Welding wire on an open spool gathers dust, which then blocks the torch. The spool on this robot needs a housing, closed in front by a separate flat lid.

Datum: spool axis at the support plate, measured outwards.
- Spool: 300 mm across, from 16 to 119, turning freely.
- Lid: lies at 131 and needs a rim to rest on.
- Spindle foot, 72 mm across: three M6 screws on a 56 circle pass through the housing's back, each in a steel ring 12 mm across and 2 mm thick that takes the clamping force.
- Wire: drawn from a coil 95 to 142 mm in radius and 95 wide, centred at 67. It runs to a fixed guide 120 mm to one side of the axis and 131 mm along the pull, also at 67. One screw lies in line with the wire's exit.
- The operator must see how much wire is left.
- 800 a year; light knocks, some spatter.

The operator has to see the coil, and the shape is a plain deep cup, so I vacuum-form it in clear PETG over a plug. That tool is cheap enough for 800 a year, and PETG takes knocks without cracking.

The cup is 336 mm across at its mouth, 131 mm deep, with 4° of draft to leave the plug and a 16 mm radius at the back. The wall is drawn at 2 mm throughout, but forming more than doubles the sheet's area, from about 102,000 to 220,000 mm², so a 2 mm sheet would come out at 0.9 mm on average and thinnest at the side. It must start as 5 mm sheet, blown up before the plug goes in to spread the stretch, for about 2.3 mm on average. The back stays thicker than the side, and is milled from inside to 2 mm under the spindle foot, no thicker than the steel rings. At the spool's rear flange, the tightest place, about 8 mm stay free all round. A flat rim, 360 mm across, carries the lid.

The wire leaves through a 55 mm hole in the side wall, 67 mm from the back. As it winds off across a full coil's width it shifts about 12 mm either way there, and as the coil shrinks it also moves about 12 mm round the wall. With a full coil it runs about 10 mm round the wall from the hole's middle and up to 12 mm along the axis, together about 16 mm. In a 25 mm hole, with its edge at 12.5 mm, it would drag on the edge, and shaved plastic could travel on to the torch. At 55 mm the edge lies at 27.5 mm, which leaves about 11 mm for slack wire and for its play in the guide's mouth; the wear there is to be tested. More dust can drift in than through 25 mm, but the hole faces the robot's rear and slightly down, so none falls straight in.

Three 12.5 mm holes in the back fit round the steel rings, so the screws do not squeeze the plastic.

The model, in CadQuery:

```python
"""Reel cover."""

import cadquery as cq

REEL_FACE, REEL_COVER_WALL, REEL_RIM = 214, 2, 345
REEL_DEPTH, REEL_RIM_D = REEL_RIM - REEL_FACE, 360
OUTLET_Z = 67  # the middle of the coil


def reel_cup(inset):
    return (
        cq.Workplane(cq.Plane((0, 0, REEL_DEPTH), (1, 0, 0), (0, 0, -1)))
        .circle(336 / 2 - inset)
        .extrude(REEL_DEPTH - inset, taper=4)
        .faces("<Z")
        .edges()
        .fillet(16 - inset)
    )


rim = (
    cq.Workplane("XY", origin=(0, 0, REEL_DEPTH - REEL_COVER_WALL))
    .circle(REEL_RIM_D / 2)
    .extrude(REEL_COVER_WALL)
)

# steel rings in them take the screws' force
reel_cover_holes = (
    cq.Workplane("XY")
    .polarArray(56 / 2, -90, 360, 3)
    .circle(12.5 / 2)
    .extrude(REEL_COVER_WALL)
)

# clears the wire from a full coil's ends, 16 off the middle
reel_outlet = (
    cq.Workplane("XZ", origin=(0, -168, OUTLET_Z))
    .circle(55 / 2)
    .extrude(-12)
)

cover = (
    reel_cup(0)
    .union(rim)
    .cut(reel_cup(REEL_COVER_WALL))
    .cut(reel_cover_holes)
    .cut(reel_outlet)
)

result = cover
```
